Each arm of a toy vehicle has a plain hole in its flat outer face, right over the hinge. A cap has to close it and make the joint look like a joint.

- The hole is 8 mm across and goes through a 2 mm ABS wall.
- Motor leads pass behind it, 3.8 mm below the outer face. They must not be touched.
- Raised pads on the arm begin 16 mm from the hole's centre.
- The cap is a small part in a child's reach, so nothing on it should offer a grip for prying.
- It is fitted last, from outside, after the arm is closed.
- Needed: 200,000 a year.

A disc 27.6 mm across stays 2.2 mm clear of the pads and leaves a broad ring round the hole for glue. ABS bonds well to the ABS arm, and it is moulded in a simple two-plate tool.

The peg is 7.9 mm across and 2.6 mm long. It goes through the wall and still ends 1.2 mm short of the leads. It is hollow, with a wall of about 1.35 mm, because a solid peg would leave a sink mark on the visible side. Its end is chamfered to find the hole.

The rim is raised to 2.4 mm, and the upper half of its outer edge slopes, so a fingernail finds only a step of 1.2 mm. Four notches in the rim, a six-sided badge and two small triangles give it the look of a machine's pivot cover.

The part in FreeCAD (millimetres):

```python
"""Hinge cap."""

import math
import FreeCAD as App
import Part
from FreeCAD import Vector

CAP_R, CAP_PEG_D = 13.8, 8
CAP_BADGE = [(9.5, 0), (6, 3.6), (-6, 3.6), (-9.5, 0), (-6, -3.6), (6, -3.6)]


def tan(degrees):
    return math.tan(math.radians(degrees))


def centred(w, h, at=(0, 0)):
    x, y = at
    return [(x - w / 2, y - h / 2), (x + w / 2, y - h / 2), (x + w / 2, y + h / 2), (x - w / 2, y + h / 2)]


def inset(points, by):
    """The outline moved inward, side by side."""
    corners = [Vector(x, y, 0) for x, y in points]
    sides = list(zip(corners, corners[1:] + corners[:1]))
    way = math.copysign(1, sum(a.cross(b).z for a, b in sides))
    normals = [Vector(0, 0, way).cross(b - a).normalize() for a, b in sides]
    moved = [p + (m + n) * (by / (1 + m.dot(n))) for p, m, n in zip(corners, normals[-1:] + normals, normals)]
    return [(p.x, p.y) for p in moved]


def outline(points, z=0):
    corners = [Vector(x, y, z) for x, y in points]
    return Part.makePolygon(corners + corners[:1])


def block(plan, z0, z1, draft):
    """A plan drawn from z0 to z1 with draft."""
    far = inset(plan, abs(z1 - z0) * tan(draft))
    return Part.makeLoft([outline(plan, z0), outline(far, z1)], True, True)


def turned(profile):
    """A profile (r, z) revolved about z."""
    points = [Vector(r, 0, z) for r, z in profile]
    face = Part.Face(Part.makePolygon(points + points[:1]))
    return face.revolve(Vector(0, 0, 0), Vector(0, 0, 1), 360)


cap = turned([(0, 0), (CAP_R, 0), (CAP_R - 0.1, 1.2), (CAP_R - 1, 2.4), (CAP_R - 2, 2.4), (CAP_R - 2.6, 1.6), (0, 1.6)])

notch = block(centred(4, 1, (CAP_R - 1.2, 0)), 1.8, 2.5, draft=-15)
cap = cap.cut([notch.rotated(Vector(0, 0, 0), Vector(0, 0, 1), angle) for angle in (0, 90, 180, 270)])

badge = block(CAP_BADGE, 1.6, 2.5, draft=25)
arrows = [block([(-4, way * 4.8), (4, way * 4.8), (0, way * 9.6)], 1.6, 2.1, draft=25) for way in (1, -1)]
peg = turned([(2.6, 0), (CAP_PEG_D / 2 - 0.05, 0), (CAP_PEG_D / 2 - 0.05, -2.2), (CAP_PEG_D / 2 - 0.3, -2.6), (2.7, -2.6)])

result = cap.fuse([badge, *arrows, peg]).removeSplitter()
Part.show(result)
```
